This piece ties the two chassis rails of a floor-scrubbing robot together beside the drive wheels, and carries the drying tool's arm. 800 a year; wet surroundings.

Datum: x from the centre line (left positive), y rearward from the drive axle, z from the floor, in mm.
- Rails: inner faces at x ±192, 8 thick. Each has a slot open to the front, 30.3 high about z 150, ending at y −54.
- Battery tray above: underside at z 209. Keep 80 free over the floor.
- Two 6 mm hangers for the arm meet the rear face at x ±54.5, each with a tab 30 high about z 124. Together they bring 300 N rearward.
- The wheels pull the rails apart with about 500 N.
- To pass through: cable bushes for 16 mm holes at (x, z) ±144, 105; −52, 183; 24, 183; one for a 24 mm hole at −135, 183; and a 44 × 30 plug near 104, 183, whose 16 mm cable then gets a slit rubber grommet, made for a 60 × 36 cut-out.

A flat plate does all of this, so it is laser-cut from 6 mm S235 and needs no bends. It fills the width between the rails and stands from z 91 to 209, right under the tray. A tab at each end slides into the rail's open slot from the front, so the piece finds its own place before welding.

The 500 N pull is trivial for this section. The arm's rearward drag decides the thickness, as it bends the plate the weak way. Each hanger brings 150 N at 137.5 mm from the rail, or 20.6 Nm. At the right hanger a slot and a cable hole leave 72 mm of height: 20,600 / (72 × 6² / 6) = 48 MPa, well under the yield of 235.

The hangers' slots are 0.3 mm larger than their tabs. The plug gets a 60 × 36 window with 8 mm corners, which the slit grommet then closes, so that the cable doesn't chafe on the steel. The long edges are brushed, as hands and cables meet them, and the piece is powder coated with the welded chassis.

The model, in FreeCAD:

```python
"""Cross member."""

import FreeCAD as App
import Part
from FreeCAD import Vector

RAIL_T = 8
RAIL_X = 192
RAIL_OUT = RAIL_X + RAIL_T
TAB_PLAY = 0.3  # welded plates find their places by tabs in slots
CROSS_TAB = (150, 30)
HANGER_TAB = (124, 30)
CROSS_Y, CROSS_T, MOTOR_LEAD = -60, 6, (144, 105)
LOW_Z = 183
VACUUM_LEAD_X = -52
LIFT_LEAD_X = 24
FEED_X = -135
GROMMETS = {"Grommet": (16, [MOTOR_LEAD, (-MOTOR_LEAD[0], MOTOR_LEAD[1]), (VACUUM_LEAD_X, LOW_Z), (LIFT_LEAD_X, LOW_Z)]),
            "Large grommet": (24, [(FEED_X, LOW_Z)])}  # hole and places
LOOM_LANE = 104
LOOM_WINDOW = (60, 36, 8)
TRAY_Z = 212
TRAY_T = 3
LINK_T = 6
BUSH_GAP = 1.5
ARM_HALF = 50


def oblong(w, h, r=0, at=(0, 0)):
    """A cutter through the plate, w across and h high, its corners rounded to r."""
    box = Part.makeBox(w, CROSS_T + 2, h, Vector(at[0] - w / 2, CROSS_Y - 1, at[1] - h / 2))
    if r:
        box = box.makeFillet(r, [e for e in box.Edges if e.BoundBox.YLength > CROSS_T])
    return box


def whole(half):
    """A plan from its left half, which ends on the centre line."""
    return half[:-1] + [(-x, z) for x, z in half[-2::-1]]


def slot(w, h, at):
    return oblong(w + TAB_PLAY, h + TAB_PLAY, at=at)


HANDS = (1, -1)  # left, right

top = TRAY_Z - TRAY_T
tab_low, tab_high = CROSS_TAB[0] - CROSS_TAB[1] / 2, CROSS_TAB[0] + CROSS_TAB[1] / 2
side = [(RAIL_X, top - 118), (RAIL_X, tab_low), (RAIL_OUT, tab_low), (RAIL_OUT, tab_high), (RAIL_X, tab_high), (RAIL_X, top), (0, top)]
slots = [slot(LINK_T, HANGER_TAB[1], (s * (ARM_HALF + BUSH_GAP + LINK_T / 2), HANGER_TAB[0])) for s in HANDS]
holes = [Part.makeCylinder(d / 2, CROSS_T + 2, Vector(x, CROSS_Y - 1, z), Vector(0, 1, 0))
         for d, spots in GROMMETS.values() for x, z in spots]

points = [Vector(x, CROSS_Y, z) for x, z in whole(side)]
plate = Part.Face(Part.makePolygon(points + points[:1])).extrude(Vector(0, CROSS_T, 0))

result = plate.cut([*holes, *slots, oblong(*LOOM_WINDOW, (LOOM_LANE, LOW_Z))])
Part.show(result)
```
